When a −30 °C chamber defrosts, water from its evaporator runs along a heated gutter. This part takes it from the gutter down through the insulated floor to a hose. Quantity: 400 a year.

Heights are measured down from the gutter's inner floor, on one vertical axis:
- 0: the gutter, 1 mm stainless sheet falling 1.5°, with a 10.2 mm hole. No water may stand in it.
- 68 mm: the chamber's floor, 1 mm stainless sheet with a 10.15 mm hole, which must be watertight.
- From there to 129 mm: foam.
- 129 to 131 mm: a steel deck at room temperature, 30 °C, with a 14 mm hole.

Below the deck a silicone hose of 10 mm bore is pushed on over 18 mm and held by a 6 mm wide clip. It has to be fitted from underneath with the deck in place. A 3 mm heating cable hangs inside, down to the deck, and the water must pass beside it.

A straight piece of 10 × 1 mm stainless tube does all of this, sawn to 168.8 mm. It fits both sheet holes closely enough to be welded, and the hose grips its outside.

The material matters because the tube bridges the foam. Its 28.3 mm² section over 61 mm, at 60 K, leaks 15 × 28.3e-6 / 0.061 × 60 = 0.4 W. Copper of the same size would leak about 11 W. Stainless 304 also welds to the gutter and the chamber's floor, and melt water doesn't rust it.

The upper end stops 0.2 mm below the gutter's floor at the axis. The gutter's slope lowers its floor by 0.13 mm at the tube's edge, so even there the rim makes no dam.

With the 3 mm cable inside the 8 mm bore, π / 4 × (64 − 9) = 43 mm² stays open for water.

The lower end stands 38 mm below the deck. The hose covers 18 mm of that, and the other 20 mm leaves room to push it on and set the clip.

The model, in CadQuery:

```python
"""Spout. Here z runs upward, and the gutter's inner floor lies at z = 769 on the axis."""

import cadquery as cq

SPOUT_Z = (600, 768.8)

result = (
    cq.Workplane("XY", origin=(0, 0, SPOUT_Z[0]))
    .circle(10 / 2)
    .circle(8 / 2)
    .extrude(SPOUT_Z[1] - SPOUT_Z[0])
)
```
